- A robot's bumper is a bent ABS strip, 6 thick and 60 high. It hangs on guide screws and slides inward when it touches something. This part joins one guide screw to the strip, and ends the strip's travel.
- Datum: the strip's inner face.
- A steel bracket plate, 36 wide, stands 21.2 behind the datum. The screw runs in a level slot in it, 17 long and 5.4 high.
- Guide screw: shoulder of 5, thread M4 × 8. Its axis lies 8 from the strip's upper or lower edge.
- The bumper switch needs 8.5 of travel to stop the robot in time, and is damaged beyond 11.5.
- Load: a foot on the strip, or a hard push to the end of travel.
- The screw is undone for service.
- 360 a year.

Travel sets the thickness. From 21.2 between strip and bracket, 8.5 to 11.5 must remain, so the lug may be 9.7 to 12.7 thick. Sheet of 10 leaves 11.2, and the lug meets the steel before the switch is harmed. The margin is only 0.3, though, and extruded sheet may come 5% thin: at 9.5 the travel would be 11.7, which harms the switch. So I gauge the sheet and use none under 9.8.

I rout it from ABS sheet, the strip's own material, so that it can be solvent-welded on. That leaves no screw head on the bumper's outside.

The face is 30 × 16. At 30 wide it bridges the 17 mm slot with 6.5 on each side when centred, and so lands on solid plate. At 16 high, with the screw in the middle, it ends level with the strip's edge. The corners have a radius of 2.

M4 threads cut in ABS would wear out with service. A hole of 5.6 goes through the lug for a pressed brass insert, 8 long. That is the size the usual M4 insert asks for; a hole of 5, like the screw's shoulder, would be 0.6 too small, and the insert could split the lug. I buy an insert whose maker gives 5.6. The hole leaves 5.2 of ABS above and below.

The model, in FreeCAD:

```python
"""Skirt lug. Solvent-welded to the strip: it takes a guide screw's insert, and ends the stroke on the bracket.
The face toward the bracket is at z = 0, and the strip's inner face at z = -10."""

import FreeCAD as App
import Part
from FreeCAD import Vector

width, height, thick, hole = 30, 16, 10, 5.6  # the hole suits the usual M4 insert
radius = 2

lug = Part.makeBox(width, height, thick, Vector(-width / 2, -height / 2, -thick))
lug = lug.makeFillet(radius, [e for e in lug.Edges if e.BoundBox.ZLength > thick / 2])
lug = lug.cut(Part.makeCylinder(hole / 2, thick, Vector(0, 0, -thick)))

result = lug
Part.show(result)
```
